The turret of a bomb disposal robot needs a shell over its left half, to keep rain and hose water off a motor, a circuit board and cables. Heights are above the fixed base, which the shell must not touch as it turns. It fixes to a turntable 181 mm across, 3 to 13 mm high, with M3 threads at 8 mm, 20° forward and 55° rearward of straight left. The arm's bearing plate stands 26 to 41 mm left of the middle; it has a 55 mm radius about the shoulder axis at 145 mm and runs straight down from there. A bridge at 92 mm height, 110 mm long, is the floor of the 52 mm wide slot in which the arm swings. These edges, and the right half's edge, 0.5 mm right of the middle plane, carry 1.5 mm foam, to be squeezed to 1 mm. The motor's end, 38 mm thick, reaches 76 mm left at 58 mm height. Sixty a year.

The shell has an outer skin, an inner wall along the arm's slot and a curved top, all joined. A mould for that shape would need moving cores and would serve only 60 pieces a year. Laser-sintered PA12 gives it in one piece without tooling.

The wall is 2.4 mm thick. With an outside radius of 93 mm, the skirt slips over the turntable with 0.1 mm to spare and clears the motor's end. Sintering can leave the radius 0.3 mm small; the open half shell then springs out by the missing 0.2 mm. It stops 2 mm above the base. Two 3.4 mm holes take the screws.

The inner wall has an opening of 56 mm radius, so it closes on the bearing plate's foam at 1 mm. The front and rear edges stop 0.5 mm short of the middle plane, which does the same for the seam. Round the shoulder the cheek follows a 58 mm radius; at the front it runs into the slot's floor in a 30 mm cove, and at the rear it slopes down.

The model, in build123d:

```python
"""Left turret cover. z is the height above the ground: the fixed base's top lies at z = 226."""

import math
from build123d import *

FRONT = (0, -1, 0)
HANG = (Align.CENTER, Align.CENTER, Align.MAX)
CLEAR = {2.5: 2.9, 3: 3.4, 4: 4.5, 5: 5.5, 6: 6.6}  # clearance holes, ISO 273
FOAM_FITTED = 1


def both(half, middle=0.0):
    return (middle - half, middle + half)


TURRET_R = 93
COVER_WALL = 2.4
SKIRT_Z = 228
STEP_Z = 318
SHOULDER_Z = 371
CHEEK_R, SLOT_X, CHEEK_COVE, CHEEK_FALL = 58, 26, 30, 25
CHEEK_SIDE = [(TURRET_R, 330), (88, 385), (80, 412), (64, 432)]
CHEEK_BLEND, SLOT_LIP = 3, (-63, 4, 5)  # the arched lip across the slot's front: place, thickness and height
TABLE_Z = (229, 239)
YOKE_R = 55
YOKE_FOOT = TABLE_Z[1] + 0.5
COVER_SCREW_Z, COVER_SCREW_ANGLES = 234, (-20, 55)


def panel(plane, us, vs, radius=0.0):
    """A rectangle from us[0] to us[1] and vs[0] to vs[1]."""
    with BuildSketch(plane) as shape:
        with Locations((sum(us) / 2, sum(vs) / 2)):
            if radius:
                RectangleRounded(abs(us[1] - us[0]), abs(vs[1] - vs[0]), radius)
            else:
                Rectangle(abs(us[1] - us[0]), abs(vs[1] - vs[0]))
    return shape.sketch


def across_y(y):
    """The plane at y on which sketches are drawn as (x, z); it faces the front."""
    return Plane.XZ.offset(-y)


def across_z(z):
    return Plane.XY.offset(z)


def across_x(x):
    return Plane.YZ.offset(x)


def facing(points, way):
    return [Location(Plane(point, z_dir=way)) for point in points]


def drill(points, way, d, depth):
    """Holes into a face that looks this way."""
    with Locations(*facing(points, way)):
        Cylinder(d / 2, depth, align=HANG, mode=Mode.SUBTRACT)


def cover_screws(side, radius):
    """Places and directions of the screws round the skirt."""
    ways = [(side * math.cos(math.radians(angle)), math.sin(math.radians(angle)), 0) for angle in COVER_SCREW_ANGLES]
    return [((radius * way[0], radius * way[1], COVER_SCREW_Z), way) for way in ways]


def yoke_outline(plane, grow=0.0):
    with BuildSketch(plane) as shape:
        with Locations((0, SHOULDER_Z)):
            Circle(YOKE_R + grow)
        add(panel(Plane.XY, both(YOKE_R + grow), (YOKE_FOOT - grow, SHOULDER_Z)))
    return shape.sketch


def turret_body(inset):
    """The right half of the turret: a round tower, cut to the cheek's profile and slotted for the arm."""
    low, cheek, far = SKIRT_Z - inset, CHEEK_R - inset, TURRET_R + 3
    flank = [(r - inset * 1.1, z - inset * 0.4) for r, z in CHEEK_SIDE]
    cove = (-CHEEK_R - CHEEK_COVE, STEP_Z - inset)
    crown = Vector(0, SHOULDER_Z) + Vector(cheek, 0).rotate(Axis.Z, CHEEK_FALL)
    heel = (far, crown.Y - (far - crown.X) / math.tan(math.radians(CHEEK_FALL)))
    with BuildPart() as body:
        with BuildSketch(Plane.XZ):
            with BuildLine():
                Polyline(flank[-1], (0, flank[-1][1]), (0, low), (TURRET_R - inset, low), (TURRET_R - inset, flank[0][1]))
                Spline((TURRET_R - inset, flank[0][1]), *flank[1:], tangents=((0, 1), (-1, 0.8)))
            make_face()
        revolve()
        with BuildSketch(Plane.YZ):
            with BuildLine():
                Polyline(crown, heel, (far, low - 1), (-far, low - 1), (-far, cove[1]), cove)
                RadiusArc(cove, (-cheek, STEP_Z + CHEEK_COVE), -CHEEK_COVE - inset)
                Line((-cheek, STEP_Z + CHEEK_COVE), (-cheek, SHOULDER_Z))
                RadiusArc((-cheek, SHOULDER_Z), crown, cheek)
            make_face()
        extrude(amount=far, both=True, mode=Mode.INTERSECT)
        if not inset:
            fillet([edge for edge in body.edges() if min((edge @ t).Z for t in (0, 1)) > STEP_Z - 1 and abs((edge @ 0.2).Y - (edge @ 0.5).Y) > 0.01 and (edge @ 0.5).Z != flank[0][1]], CHEEK_BLEND)
        extrude(panel(across_z(STEP_Z - inset), both(SLOT_X + inset), both(far)), 2 * far, mode=Mode.SUBTRACT)
        split(bisect_by=across_x(FOAM_FITTED / 2 - inset))
    return body.part


def make_right_turret_cover():
    with BuildPart() as cover:
        add(turret_body(0))
        add(turret_body(COVER_WALL), mode=Mode.SUBTRACT)
        extrude(yoke_outline(Plane.YZ, FOAM_FITTED), SLOT_X + COVER_WALL, mode=Mode.SUBTRACT)
        with BuildSketch(across_y(SLOT_LIP[0])):
            with BuildLine():
                arch = SagittaArc((-SLOT_X, STEP_Z), (SLOT_X, STEP_Z), SLOT_LIP[2])
                Line(arch @ 1, arch @ 0)
            make_face()
            split(bisect_by=across_x(FOAM_FITTED / 2))
        extrude(amount=SLOT_LIP[1], dir=FRONT)
        for point, way in cover_screws(1, TURRET_R + 1):
            drill([point], way, CLEAR[3], 2 * COVER_WALL)
    return cover.part


with BuildPart() as cover:
    add(mirror(make_right_turret_cover(), Plane.YZ, mode=Mode.PRIVATE))

result = cover.part
```
